Body of a burn-in socket that clamps a chip onto 44 contacts. Datum: board face under the chip's middle, y towards the hinge, mm.
- Board: 1.6 thick; fits one way; flux rinses out underneath.
- Contacts: 0.12 thick, on edge, 11 a side at 0.4 pitch; feet run 2.35–9.6 out at z 2.6; tails 0.8 wide at 4.2, 5.5, 6.8 in turn.
- Centre probe: barrel 2.6, pressed in.
- Chip plate: 19.4 square, stops at z 7.2, rises 0.6; guide holes 1.45 at (3.6, ±8); hooks at (±8.2, ±4.3); springs 2.1 across at (±5.3, ±5.7).
- Lid: 1.6 pin at y 12, z 9.5, held by a knurl 1.64 across at x 9.2–10.8; knuckles x ±4.6 to ±7.85 with 3.9 heels; stops at 100° under 20 N, 23 from the pin.
- Latch hooks: outside x ±9.1, tips at y −9.15, z 6.7, pulling up 5 N.
- Lid spring leg: x −3.1, 45° down towards the front.
- 150 °C; 20,000 a year.

Forty-four fine slots and a 150 °C duty point to PEI, injection moulded with ground inserts.

The contacts' feet lie in grooves that narrow to 0.14 mm at the floor. Four combs hold their posts apart with ribs about 0.2 mm thick below the lead-ins. Each tail drops through its own slot.

Four bosses end at z 7.2. They stop the chip plate and house its springs. Two 1.4 mm posts, both at x 3.6, guide the plate with 0.025 mm a side and let it in one way only. Shoulders at z 1.7 catch its hooks.

At the rear, ears hold the pin in 1.59 mm bores. The lid's heels stop on a wall straight below the pin. At the front corners, ramps lead the latch hooks under catches at z 7, undercut by 2° against slipping. Slides form the catches and bores.

Feet leave 0.5 mm under the body for rinsing, and two unevenly placed pegs key it to the board.

The part in CadQuery (millimetres):

```python
"""Base."""

from math import cos, radians, sin, tan
import cadquery as cq

DRAFT = 0.6
SLOPE = tan(radians(DRAFT))
PLAY = 0.1  # the least gap a side between mouldings that move on each other, except at the guide posts
ROOT_R = 0.35  # inside corners
SIDE, FRONT, REAR = 12, -11.6, 13.8
PITCH = 0.4
PER_SIDE = 11
TIGHT_D = 1.59
MOUTH_D, MOUTH_L = 1.7, 0.8  # leads the pin in, and keeps the knurl away from the free edge
HINGE = (12, 9.5)
BASE_TOP, STANDOFF, FRONT_WALL_TOP = 11.3, 0.5, 9.1
FOOT_X, FRONT_FOOT_Y, REAR_FOOT_Y = 6.2, -5.6, 7.2
BEVEL_Y, BEVEL_Z = 12.4, 2
EAR_X, EAR_R = 8, 1.6
WINDOW_L, WINDOW_Z = 8.3, 8.4
NOTCH_X, NOTCH_Y, NOTCH_Z = 8.75, -8.65, 4.1
CATCH_Y, CATCH_Z, CATCH_RISE = -10, 7, tan(radians(2))
PEG_D, PEG_L = 1.7, 3
PEGS = [(-5.4, -9.9), (4.4, 9.6)]  # uneven, to key the socket to its board
WELL, WELL_CORNER, FLOOR, SILL = 19.8, 4, 3.2, 7.3
BOSS_AT, BOSS_D, SHOULDER, RELIEF, RELIEF_TOP = (5.3, 5.7), 4.6, 1.7, (15.6, 4.8), 1.2
FRONT_CORE_AT, EAR_CORE_AT, SILL_CORE_Y = (9.1, -8.7), (9.6, 10), 11.5
LEG_WAY, HOOK_ROOM = 1.75, 2.6
GROOVE_W, GROOVE_FLOOR, COMB_AT, COMB_SIZE, COMB_TOP = 0.14, 2.6, 9.7, (1, 5.4), 5.4
GUIDES = [(3.6, 8), (3.6, -8)]  # both on one side, so that the nest fits one way only
GUIDE_D = 1.4
GUIDE_BLOCK = (2.2, 4.2)
GUIDE_FOOT = 6.9
GUIDE_TOP = 9
GUIDE_NOSE = 0.5
ROOT_FROM = 2.35
ROOT_TO = 9.6
POST_W = 0.8
TAILS = {"A": 4.2, "B": 5.5, "C": 6.8}  # staggered, for 0.6 holes in a 1.6 board
TAIL_SLOT = 0.8
BARREL_HOLE = 2.57
NEST_UNDER = 7.2
FUNNEL_H = 0.25
FUNNEL_ANGLE = 15
LEG_X = 8.2
LEG_Y = 4.3
LEG_W = 2
LEG_ROOT_W = 2.7
LEG_BARB = 0.42
LEAD_IN = 30
KNUCKLE_X = 4.6
KNUCKLE_FILLET = 0.5
HEEL_L = 3.9
PAD_SPRING_TOP = 15.9
ARM_UNDER = 16.3
LATCH_SPRING_Z = 12.6
PAD_TOP = 10.5
SPRING_SEAT = 0.4
COILS = {
    "Nest spring": dict(wire=0.2, outer=2.1, active_coils=8, free_length=5.6, fitted_length=NEST_UNDER + SPRING_SEAT - FLOOR),
    "Pad spring": dict(wire=0.3, outer=2.7, active_coils=9, free_length=8.7, fitted_length=PAD_SPRING_TOP - PAD_TOP),
    "Latch spring": dict(wire=0.3, outer=3, active_coils=3.5, free_length=5.1, fitted_length=ARM_UNDER + SPRING_SEAT - LATCH_SPRING_Z),
}
WIRE_D = 0.4
COIL_R = 1.2
COIL_PITCH = 0.55
FULL_TURNS = 11
BASE_LEG = 4
BASE_LEG_AT = -45
LID_LEG_AT = 80
WRAP = 360 * FULL_TURNS + LID_LEG_AT - BASE_LEG_AT
COIL_L = COIL_PITCH * WRAP / 360


def about(centre, angle, out, along=0):
    """The point (y, z) that lies out from centre at angle, and then along the tangent."""
    c, s = cos(radians(angle)), sin(radians(angle))
    return centre[0] + out * c - along * s, centre[1] + out * s + along * c


def two(x, y=0):
    return [(x, y), (-x, y)]


def four(x, y):
    return two(x, y) + two(x, -y)


def across(points, x0, x1):
    """Extrudes a side outline (y, z) from x0 to x1."""
    return cq.Workplane("YZ", origin=(x0, 0, 0)).polyline(points).close().extrude(x1 - x0)


def bore(centre, d, x0, x1):
    """A round hole from x0 to x1."""
    return cq.Workplane("YZ", origin=(x0, 0, 0)).moveTo(*centre).circle(d / 2).extrude(x1 - x0)


def drafted(size, places, z0, z1, taper=DRAFT, corner=0):
    """Pockets or bosses that narrow from z0 to z1; size is a diameter or (x, y)."""
    outline = cq.Sketch().push(places)
    outline = outline.rect(*size) if isinstance(size, tuple) else outline.circle(size / 2)
    if corner:
        outline = outline.reset().vertices().chamfer(corner)
    return cq.Workplane("XY", origin=(0, 0, z0)).placeSketch(outline).extrude(z1 - z0, taper=taper)


def funnels(size, places, z, way):
    """Lead-ins at height z to slots that run up (1) or down (-1) from there."""
    flare = 2 * FUNNEL_H * tan(radians(FUNNEL_ANGLE))
    return drafted((size[0] + flare, size[1] + flare), places, z, z + way * FUNNEL_H, taper=FUNNEL_ANGLE)


def leg_groove(x, angle, length, width=1):
    """A sloping groove, on whose floor a leg of the lid spring lies."""
    root, tip = [about(HINGE, angle, COIL_R + WIRE_D / 2, run) for run in (0, 1.15 * length)]
    return across([root, tip, (tip[0], root[1])], x - width / 2, x + width / 2)


def seat_d(spring):
    return COILS[spring]["outer"] + 0.3


def slits(r0, r1, width):
    """Size and places of a slit from r0 to r1 at every contact of the row on +x."""
    return (r1 - r0, width), [((r0 + r1) / 2, y) for _, y in SITES]


def in_rows(piece):
    """Repeats a piece of the row on +x in all four rows."""
    return cq.Workplane("XY").newObject(
        [piece.val().rotate(cq.Vector(0, 0, 0), cq.Vector(0, 0, 1), 90 * side) for side in range(4)])


MIDDLE = [(0, 0)]
SITES = [("ABC"[i % 3], (i - PER_SIDE // 2) * PITCH) for i in range(PER_SIDE)]
NOTCH = [(FRONT, NOTCH_Z), (NOTCH_Y, NOTCH_Z), (NOTCH_Y, CATCH_Z + CATCH_RISE * (NOTCH_Y - CATCH_Y)),
         (CATCH_Y, CATCH_Z), (NOTCH_Y, BASE_TOP), (FRONT, BASE_TOP)]

base = across([(FRONT, 0), (BEVEL_Y, 0), (REAR, BEVEL_Z), (REAR - SLOPE * (BASE_TOP - BEVEL_Z), BASE_TOP),
               (FRONT + SLOPE * BASE_TOP, BASE_TOP), (FRONT, STANDOFF)], -SIDE, SIDE)
base = base.edges("|X").edges(">Z").edges(">Y").fillet(EAR_R)
# Four feet and two pegs
base = (
    base
    .cut(across([(FRONT, 0), (REAR, 0), (REAR, STANDOFF), (FRONT, STANDOFF)], -FOOT_X, FOOT_X))
    .cut(across([(FRONT_FOOT_Y, 0), (REAR_FOOT_Y, 0), (REAR_FOOT_Y, STANDOFF), (FRONT_FOOT_Y, STANDOFF)], -SIDE, SIDE))
    .union(drafted(PEG_D, PEGS, STANDOFF, -PEG_L))
    .edges("<Z").chamfer(0.25)
)
# Well, side windows, low front wall and the sill between the ears
base = (
    base
    .cut(drafted((WELL + PLAY, WELL + PLAY), MIDDLE, BASE_TOP, FLOOR, corner=WELL_CORNER))
    .cut(drafted((3 * SIDE, WINDOW_L), MIDDLE, BASE_TOP, WINDOW_Z))
    .cut(across([(FRONT, FRONT_WALL_TOP), (NOTCH_Y, FRONT_WALL_TOP), (NOTCH_Y, BASE_TOP), (FRONT, BASE_TOP)], -NOTCH_X, NOTCH_X))
    .cut(drafted((2 * EAR_X, 10), [(0, HINGE[0])], BASE_TOP, SILL))
)
# Ramped, slightly undercut catches, and the hinge bores
for s in (1, -1):
    base = base.cut(across(NOTCH, s * NOTCH_X, s * SIDE))
    base = base.cut(bore(HINGE, MOUTH_D, s * (SIDE - MOUTH_L), s * SIDE))
base = base.cut(bore(HINGE, TIGHT_D, -SIDE, SIDE))
# Notches that stop the lid's heels, chamfered to clear the fillets at their roots
heel_floor = HINGE[1] - HEEL_L - 4 * PLAY
for s in (1, -1):
    base = base.cut(across(
        [(HINGE[0], heel_floor), (REAR, heel_floor), (REAR, SILL), (HINGE[0] - KNUCKLE_FILLET, SILL), (HINGE[0], SILL - KNUCKLE_FILLET)],
        s * (KNUCKLE_X - 3 * PLAY), s * (EAR_X - SLOPE * (BASE_TOP - SILL))))
# Bosses that guide the nest springs and stop the nest
base = (
    base
    .union(drafted(BOSS_D, four(*BOSS_AT), FLOOR, NEST_UNDER))
    .faces(cq.selectors.NearestToPointSelector((0, 0, FLOOR))).edges().fillet(ROOT_R)
    .union(drafted(GUIDE_BLOCK, GUIDES, FLOOR, GUIDE_FOOT))
    .cut(drafted(seat_d("Nest spring"), four(*BOSS_AT), NEST_UNDER, FLOOR))
)
# Two pointed posts, which take the nest before it reaches the contacts' tips
base = (
    base
    .union(drafted(GUIDE_D, GUIDES, GUIDE_FOOT, GUIDE_TOP, taper=0))
    .union(drafted(GUIDE_D, GUIDES, GUIDE_TOP, GUIDE_TOP + GUIDE_NOSE, taper=LEAD_IN))
)
# Windows and shoulders for the nest's hooks
base = (
    base
    .cut(drafted((LEG_WAY, LEG_W + 5 * PLAY), four(LEG_X - PLAY + LEG_WAY / 2, LEG_Y), FLOOR + ROOT_R, SHOULDER, taper=0))
    .cut(drafted((HOOK_ROOM, LEG_ROOT_W), four(LEG_X + LEG_BARB, LEG_Y), STANDOFF, SHOULDER))
)
# Groove for the lid spring's leg, and coring of the corners and the rear wall
base = (
    base
    .cut(leg_groove(-COIL_L / 2, BASE_LEG_AT, -BASE_LEG))
    .cut(drafted((2.8, 2.8), two(*FRONT_CORE_AT), 0, SHOULDER + 0.4, corner=0.5))
    .cut(drafted((2.2, 3), two(*EAR_CORE_AT), 0, SILL - 1.3, corner=0.5))
    .cut(drafted((11.6, 1.1), [(0, SILL_CORE_Y)], STANDOFF, heel_floor - 1.2))
)
# A comb for each row: its ribs hold the contacts' roots and posts upright and apart
grooves = slits(ROOT_FROM - PLAY, ROOT_TO + PLAY, GROOVE_W + 2 * SLOPE * (COMB_TOP - GROOVE_FLOOR))
base = (
    base
    .union(in_rows(drafted(COMB_SIZE, [(COMB_AT, 0)], FLOOR, COMB_TOP)))
    .cut(in_rows(drafted(*grooves, COMB_TOP, GROOVE_FLOOR)))
    .cut(in_rows(funnels(*grooves, COMB_TOP, -1)))
    .cut(in_rows(funnels(*slits(TAILS["A"] - TAIL_SLOT, ROOT_TO - POST_W, GROOVE_W), FLOOR, -1)))
)
# A slot for each tail, the centre pin's hole, and a relief under the rows
base = (
    base
    .cut(in_rows(drafted((TAIL_SLOT, GROOVE_W), [(TAILS[kind], y) for kind, y in SITES], GROOVE_FLOOR, RELIEF_TOP, taper=0)))
    .cut(drafted(BARREL_HOLE, MIDDLE, FLOOR, RELIEF_TOP, taper=0))
)
for size in (RELIEF, RELIEF[::-1]):
    base = base.cut(drafted(size, MIDDLE, STANDOFF, RELIEF_TOP))

result = base
```
